The fixed half of a sewer crawler's cable connector hangs on an upright pivot and takes the cable's 2000 N from the plug. Along its axis from that pivot: a swivel link 36 mm wide, with ends of 17 mm radius, swings ±50° between its ears on two 8 mm pins, limited by two 8 mm stop pins at 14 mm; an M12 cable gland 22 mm long points back from 44; a contact insert 22 mm across sits from 76 to 84, keyed by a 3 mm pin. The plug's 30.9 mm nose enters from 110 down to 84.5, carries a 3.1 mm keyway and an O-ring, and is held by an M40 × 1.5 nut that reaches back to 101. It must be watertight; yearly need 150.

Bore, thread and contact seat must share one axis, so the piece is turned from 54 mm bar and only then slotted for its ears; the pin holes are reamed in line. 303 stainless cuts well and stands the wet.

The slot is 36.3 mm wide and runs in to 44 mm, where the gland screws into an 8 mm wall. Beyond that a 20 mm chamber leaves room for the leads behind the insert. The 31 mm pilot bore is 26 mm long, so it guides the nose before the contacts meet, and a 3 mm key at 93 sets the angle. A ramp at the mouth leads the O-ring in. The holes for this key and for the insert's pin go right through the barrel's wall on the O-ring's dry side, so both pins must be pressed in with sealant, or water reaches the contacts.

The barrel is 40 mm outside, threaded over its last 11 mm, with a relief of 37.7 mm behind. That relief is its thinnest ring: 2000 N over 361 mm² is 5.5 MPa, so the sizes come from the plug and nut, not from strength.

The model, in build123d:

```python
"""Socket fork. z runs along the socket, y along its pivot. Its bore pilots the plug, and it takes the cable's pull from the plug's nut to the pins."""

import math
from build123d import *

X, Y, Z = Vector(1, 0, 0), Vector(0, 1, 0), Vector(0, 0, 1)
CUT = Mode.SUBTRACT
PIN_PRESS = 0.02
LEAD_IN = 0.4
DRILL_POINT = 140
RAMP = (0.5, 1.5)
EAR_R, EAR_IN, EAR_OUT = 15, 18.15, 27
JOINT_PIN = (8, 16)
JOINT_STOP = (8, 12)
JOINT_STOP_R = 14
GLAND_THREAD = 12
SOCKET_D = 54
SOCKET_ROOT = 44
SOCKET_SHOULDER = 52
SOCKET_BARREL = (40, 110)
BARREL_RELIEF = (37.7, 96, 99)
SOCKET_CHAMBER = 20
RECEPTACLE = (22, 76, 84)
INSERT = (20, 84.5, 96)
PLUG_PILOT = (31, INSERT[1], 110)
BARREL_KEY = (3, 6)
BARREL_KEY_Z = 93


def both(half):
    return -half, half


def middle(span):
    return (span[0] + span[1]) / 2


def length(span):
    return span[-1] - span[-2]


def facing(at, way, x=None):
    """The place at a point whose z axis points along way."""
    return Location(Plane(origin=at, x_dir=x, z_dir=way))


def outline(corners):
    """A closed outline. A third number rounds that corner, or bevels it if it is negative."""
    face = Face(Wire.make_polygon([c[:2] for c in corners]))
    for u, v, size in (c for c in corners if len(c) > 2 and c[2]):
        corner = [min(face.vertices(), key=lambda p: math.hypot(p.X - u, p.Y - v))]
        face = face.fillet_2d(size, corner) if size > 0 else face.chamfer_2d(-size, -size, corner)
    return Sketch([face if face.normal_at().Z > 0 else -face])


def oblong(u, v, corner=0):
    return outline([(u[0], v[0], corner), (u[1], v[0], corner), (u[1], v[1], corner), (u[0], v[1], corner)])


def disc(d, at=(0, 0)):
    return Sketch([Face(Wire.make_circle(d / 2, Plane(origin=(*at, 0))))])


def pad(sketch, span, along=Z, mode=Mode.ADD):
    """Extrudes a sketch over a span. It is drawn in (y, z) along X, in (x, z) along Y and in (x, y) along Z."""
    plane = Plane.YZ if along == X else Plane.XZ if along == Y else Plane.XY
    extrude(Pos(along * min(span)) * (plane * sketch), abs(length(span)), dir=along, mode=mode)


def turn(corners, place=Location(), mode=Mode.ADD):
    """Revolves an outline of (radius, z) about the z axis of a place."""
    revolve(place * (Plane.XZ * outline(corners)), Axis.Z.located(place), mode=mode)


def steps(*rounds, edge=LEAD_IN):
    """The corners of turned steps, one after the other, with a lead-in at both ends."""
    corners = [(d / 2, z) for d, *span in rounds for z in span]
    return [(*corners[0], -edge), *corners[1:-1], (*corners[-1], -edge)]


def shaft(*rounds, edge=LEAD_IN, place=Location(), mode=Mode.ADD):
    turn([(0, rounds[0][1]), *steps(*rounds, edge=edge), (0, rounds[-1][2])], place, mode)


def drill(points, way, *stages, point=False, sink=0, angle=DRILL_POINT):
    """Holes that start at the points and run along way. A stage is (diameter, depth); sink is a 90 degree countersink's diameter."""
    corners, top = [(0, 0)], 0
    for d, depth in stages:
        corners += [(d / 2, top), (d / 2, depth)]
        top = depth
    if sink:
        corners[1:2] = [(sink / 2, 0), (stages[0][0] / 2, (sink - stages[0][0]) / 2)]
    corners.append((0, top + point * d / 2 / math.tan(math.radians(angle / 2))))
    tool = Solid.revolve(Plane.XZ * outline(corners).face(), 360, Axis.Z)
    add([facing(p, way) * tool for p in points], mode=CUT)


def ear_outline(root):
    """An ear that is round about the origin and runs to its root along u."""
    return disc(2 * EAR_R) + oblong(sorted((0, root)), both(EAR_R))


barrel, end = SOCKET_BARREL
with BuildPart() as part:
    shaft((SOCKET_D, -EAR_R - 1, SOCKET_SHOULDER), (barrel, SOCKET_SHOULDER, BARREL_RELIEF[1]), BARREL_RELIEF, (barrel, BARREL_RELIEF[2], end))
    pad(oblong(both(SOCKET_D), (-SOCKET_D, SOCKET_ROOT)) - Rot(Z=90) * ear_outline(SOCKET_ROOT), both(SOCKET_D), Y, CUT)
    pad(oblong(both(SOCKET_D), both(EAR_IN)), (-SOCKET_D, SOCKET_ROOT), mode=CUT)
    shaft((GLAND_THREAD, SOCKET_ROOT, SOCKET_SHOULDER), (SOCKET_CHAMBER, SOCKET_SHOULDER, RECEPTACLE[1]), RECEPTACLE, (PLUG_PILOT[0], RECEPTACLE[2], end), edge=0, mode=CUT)
    turn([(0, end - RAMP[1]), (PLUG_PILOT[0] / 2, end - RAMP[1]), (PLUG_PILOT[0] / 2 + RAMP[0], end), (0, end)], mode=CUT)
    drill([(0, 0, z) for z in (middle(RECEPTACLE[1:]), BARREL_KEY_Z)], Y, (BARREL_KEY[0] - PIN_PRESS, barrel))
    drill([(0, EAR_OUT + 1, 0)], -Y, (JOINT_PIN[0] - PIN_PRESS, SOCKET_D + 2))
    drill([(0, EAR_OUT + 1, JOINT_STOP_R)], -Y, (JOINT_STOP[0] - PIN_PRESS, SOCKET_D + 2))

result = part.part
```
